We need the flexible toothed cup of a 50:1 strain wave gear. Heights are in mm from its open end.

- Iron ring gear: 102 teeth from 0 to 22, tips 128.3, roots 131.2. The cup must enter it while round, and mesh without play when bent.
- Flexible bearing in the mouth: 122.7 outside, from 1.4 to 19.5, with a 1.5 chamfer in front. It bends the rim 1.27 out and 1.27 in, at 10.45, and is pushed in already oval.
- Output flange: seat at 63. Eight M14 screws on a 60 circle from 22.5 degrees, four 5 mm dowels on a 50 circle from 45 degrees. A clamp ring inside presses the cup on, and its 40 js6 spigot passes through.
- Housing bore: 133.

Peak torque is 715 N m. At 3,500 rpm the rim bends about 119 times a second, for the gear's whole life. We make 2,000 a year, and a stock cutter of module 1.25 would help the cost.

Ten million bends take only 23 hours, so the cup must live below its fatigue limit. I use 34CrNiMo6, forged as a cup and toughened to 38 to 42 HRC before cutting, because hardening afterwards would warp the thin wall.

The wall is 0.6 mm. At 715 N m its shear is 715,000 / (2π x 61.65² x 0.6) = 50 MPa. The rim under the teeth is 0.96 mm, and the floor thickens to a 5 mm boss, 80 across, for the screws.

The cup has 100 teeth, two fewer than the ring, with tips at 128.2 mm so that it slides in round. A stock module 1.25 hob, shifted outward, cuts them, with 0.6 mm taken off their thickness to leave the iron teeth stronger. The wall cones as it bends. Two passes at opposite 0.55 degree helices therefore make the teeth thickest 20 mm from the mouth.

A cone in the mouth, 0.4 by 1.1 mm, leads the oval bearing in.

The model, in CadQuery:

```python
"""Flexspline. The cup, round as it is made. In the unit its thin wall springs into the bearing's oval, 1.27 out on the long axis and 1.27 in on the short one.
The open end lies at z = 1, so heights here are 1 more than in the brief."""

import math
import cadquery as cq

EDGE = 0.5  # chamfer on outside edges and lead-ins
SEAM = 0.3  # chamfer at seams and small edges
OVERCUT = 0.1  # a flank is drawn on so far past the face that trims it
CUP_TEETH = 100
MODULE = 1.25  # a stock hob, shifted out so that the teeth work on a circle of 127, as module 1.27 would
PRESSURE_ANGLE = 20
SHIFT = 1.1  # in modules
THINNING = 0.6  # taken off the cup's tooth thickness, in favour of the ring's iron teeth
CUP_ROOT_R = MODULE * (CUP_TEETH / 2 - 1.25 + SHIFT)
TOOTH_TAPER, CROWN_Z = 0.55, 21  # the cup's teeth thin both ways from that height, just past the bearing, and so follow the wall, which cones from the diaphragm
CUP_TIP_D = 128.2  # the tips engage 1.2 on the long axis, and the cup goes into the ring while it is round
TIP_RELIEF, FULL_TIP_Z = (0.3, 0.25), (11.5, 14)  # the tips fall off to both ends, where the wall bends most and least
ROOT_ROUND = 0.3
TEETH_Z = (1, 23)
BACK_Z = 64
OUTPUT_BORE_D = 40  # H5, for the clamp ring's js6 spigot, which centres the cup
OUTPUT_COUNT = 8
CUP_CIRCLE = 60
CUP_SCREW_HOLE = 15
CUP_SCREW_START = 180 / OUTPUT_COUNT
DOWEL_CIRCLE, DOWEL_COUNT, DOWEL_START = 50, 4, 45
CUP_DOWEL_HOLE = 5.1  # the spigot centres the cup and friction drives it; the dowels clock it and back up the friction
CUP_BORE_D, CUP_WALL, CUP_CORNER = 122.7, 0.6, 3
CUP_LEAD = (0.4, 1.1)  # the cone in the mouth that takes the oval bearing: radial and axial size
BOSS_D, BOSS_Z = 80, 59
RIM_Z = (26, 30)  # the teeth taper out to the first height, the rim thins to the wall by the second

CUP_R, SKIN_Z = CUP_BORE_D / 2, BOSS_Z + CUP_WALL
NEUTRAL_R = (CUP_R + CUP_ROOT_R) / 2  # the line in the rim that keeps its length
TOOTH_TIPS = [(CUP_TIP_D / 2 - TIP_RELIEF[0], TEETH_Z[0]), *[(CUP_TIP_D / 2, z) for z in FULL_TIP_Z], (CUP_TIP_D / 2 - TIP_RELIEF[1], TEETH_Z[1])]


def polar(radius, angle):
    return radius * math.cos(math.radians(angle)), radius * math.sin(math.radians(angle))


def flank(r):
    """The point at radius r on the involute flank of a cup tooth that lies along X, at its crown."""
    angle = math.radians(PRESSURE_ANGLE)
    pitch_r = MODULE * CUP_TEETH / 2
    thickness = MODULE * (math.pi / 2 + 2 * SHIFT * math.tan(angle)) - THINNING
    here = math.acos(pitch_r * math.cos(angle) / r)
    return polar(r, math.degrees(thickness / (2 * pitch_r) + math.tan(angle) - angle - math.tan(here) + here))


# A straight tooth along X, its root rounded into a wider foot
low, high = CUP_ROOT_R - OVERCUT / 4, CUP_TIP_D / 2 + OVERCUT
root, middle, tip = [flank(r) for r in (low, (low + high) / 2, high)]
foot_r, foot_y = NEUTRAL_R - OVERCUT, root[1] + ROOT_ROUND
outline = (
    cq.Workplane("XY", origin=(0, 0, -CROWN_Z))
    .moveTo(*root)
    .threePointArc(middle, tip)
    .lineTo(tip[0], -tip[1])
    .threePointArc((middle[0], -middle[1]), (root[0], -root[1]))
    .lineTo(root[0], -foot_y)
    .lineTo(foot_r, -foot_y)
    .lineTo(foot_r, foot_y)
    .lineTo(root[0], foot_y)
    .close()
    .extrude(2 * CROWN_Z)
    .edges(
        cq.selectors.NearestToPointSelector((root[0], root[1], 0))
        + cq.selectors.NearestToPointSelector((root[0], -root[1], 0))
    )
    .fillet(ROOT_ROUND)
)

# The band that trims the tooth, with a chamfer at the open end
(tip_r, tip_z), (full_r, full_z) = TOOTH_TIPS[:2]
part = EDGE / math.dist(TOOTH_TIPS[0], TOOTH_TIPS[1])
tooth = (
    cq.Workplane("XZ")
    .polyline([
        (NEUTRAL_R, TEETH_Z[0]),
        (tip_r - EDGE, tip_z),
        (tip_r + (full_r - tip_r) * part, tip_z + (full_z - tip_z) * part),
        *TOOTH_TIPS[1:],
        (CUP_ROOT_R, RIM_Z[0]),
        (NEUTRAL_R, RIM_Z[0]),
    ])
    .close()
    .revolve(360, (0, 0, 0), (0, 1, 0))
)
for way in (1, -1):  # hobbed twice, at a small right-hand and a small left-hand helix
    tooth = tooth.intersect(
        outline.rotate((0, 0, 0), (1, 0, 0), way * TOOTH_TAPER).translate((0, 0, CROWN_Z))
    )
teeth = (
    cq.Workplane("XY")
    .polarArray(0, 0, 360, CUP_TEETH)
    .eachpoint(lambda loc: tooth.val().moved(loc))
)

bore_r, boss_r = OUTPUT_BORE_D / 2, BOSS_D / 2
skin_r, skin_corner = CUP_R + CUP_WALL, CUP_CORNER + CUP_WALL
cup = (
    cq.Workplane("XZ")
    # inside
    .moveTo(CUP_R + CUP_LEAD[0], TEETH_Z[0])
    .lineTo(CUP_R, TEETH_Z[0] + CUP_LEAD[1])
    .lineTo(CUP_R, BOSS_Z - CUP_CORNER)
    .tangentArcPoint((-CUP_CORNER, CUP_CORNER))
    .lineTo(bore_r + SEAM, BOSS_Z)
    .lineTo(bore_r, BOSS_Z + SEAM)
    .lineTo(bore_r, BACK_Z - SEAM)
    .lineTo(bore_r + SEAM, BACK_Z)
    # outside
    .lineTo(boss_r - SEAM, BACK_Z)
    .lineTo(boss_r, BACK_Z - SEAM)
    .lineTo(boss_r, SKIN_Z + CUP_CORNER)
    .tangentArcPoint((CUP_CORNER, -CUP_CORNER))
    .lineTo(skin_r - skin_corner, SKIN_Z)
    .tangentArcPoint((skin_corner, -skin_corner))
    .lineTo(skin_r, RIM_Z[1])
    .lineTo(CUP_ROOT_R, RIM_Z[0])
    .lineTo(CUP_ROOT_R, TEETH_Z[0])
    .close()
    .revolve(360, (0, 0, 0), (0, 1, 0))
    # screw and dowel holes
    .copyWorkplane(cq.Workplane("XY", origin=(0, 0, BACK_Z)))
    .polarArray(CUP_CIRCLE / 2, CUP_SCREW_START, 360, OUTPUT_COUNT)
    .hole(CUP_SCREW_HOLE, BACK_Z - BOSS_Z)
    .polarArray(DOWEL_CIRCLE / 2, DOWEL_START, 360, DOWEL_COUNT)
    .hole(CUP_DOWEL_HOLE, BACK_Z - BOSS_Z)
    .union(teeth)
)

result = cup
```
